This piece holds the right end of a small riderless bicycle's 10 mm rear axle, joins two steel stays to it, and keeps fingers out of the chain from the right; one is needed a year. From the axle centre, with the inner face 55 mm right of the wheel's mid-plane, a 19 mm stay lies against the outer face from 26 mm forward, rising 2.6°, and a 16 mm stay starts 24 mm forward and 25 mm up, rising 33°; a 3 mm bracket and a 20 mm washer are clamped outside the axle, and the wheel must drop out downward. The chain, with 8.6 mm high plates, runs 5.7 mm inboard and enters the sprocket 7 mm ahead of and 64 mm below the axle, while the axle brings up to 260 N upward and 230 N forward, indoors.

One flat plate can do all three jobs, because the stays and the chain lie on opposite sides of it. I laser-cut it from 3 mm mild steel, which welds to the stays.

The slot is 10.4 mm wide and open below, so the machine's weight seats the axle at its closed end. The 230 N forward pull gives 230/(10 × 3) = 7.7 MPa on the slot's wall. Ahead of the axle the plate reaches about 57 mm. That gives the lower stay 31 mm of overlap for welding and the upper one about 37 mm.

The slot's front wall runs on downward as the edge of a fin, which reaches 74 mm below the axle. The chain's lower edge at the nip is 64 + 4.3 = 68 mm down, so the fin still covers it where its corner is rounded. The fin extends about 45 mm ahead of the nip. It guards only the outer side.

CAD program (FreeCAD, mm):

```python
"""Right dropout."""

import math

import FreeCAD as App
import Part
from FreeCAD import Vector

DROPOUT_T = 3
AXLE_SLOT = 10.4
FIN_DROP = 74


def outline(points):
    """Edges through points in the YZ plane; a third number rounds that corner."""
    edges = []
    corners = [Vector(0, p[0], p[1]) for p in points]
    start = corners[0]
    for i in range(1, len(points) - 1):
        corner = corners[i]
        if len(points[i]) > 2:
            r = points[i][2]
            back = (corners[i - 1] - corner).normalize()
            ahead = (corners[i + 1] - corner).normalize()
            half = back.getAngle(ahead) / 2
            setback = r / math.tan(half)
            a = corner + back * setback
            b = corner + ahead * setback
            middle = corner + (back + ahead).normalize() * (r / math.sin(half) - r)
            edges.append(Part.LineSegment(start, a).toShape())
            edges.append(Part.Arc(a, middle, b).toShape())
            start = b
        else:
            edges.append(Part.LineSegment(start, corner).toShape())
            start = corner
    edges.append(Part.LineSegment(start, corners[-1]).toShape())
    return edges


def rear_dropout(*lower_edge):
    slot = AXLE_SLOT / 2
    edges = outline([(slot, 0), *lower_edge, (54, 56, 6), (40, 54, 6), (-17, 14, 8), (-17, -20, 4), (-slot, -20, 2), (-slot, 0)])
    edges.append(Part.Arc(Vector(0, -slot, 0), Vector(0, 0, slot), Vector(0, slot, 0)).toShape())  # M10 axle
    return Part.Face(Part.Wire(edges)).extrude(Vector(DROPOUT_T, 0, 0))


result = rear_dropout((AXLE_SLOT / 2, -FIN_DROP, 6), (52, 5 - FIN_DROP, 12), (58, -11, 6))
Part.show(result)
```
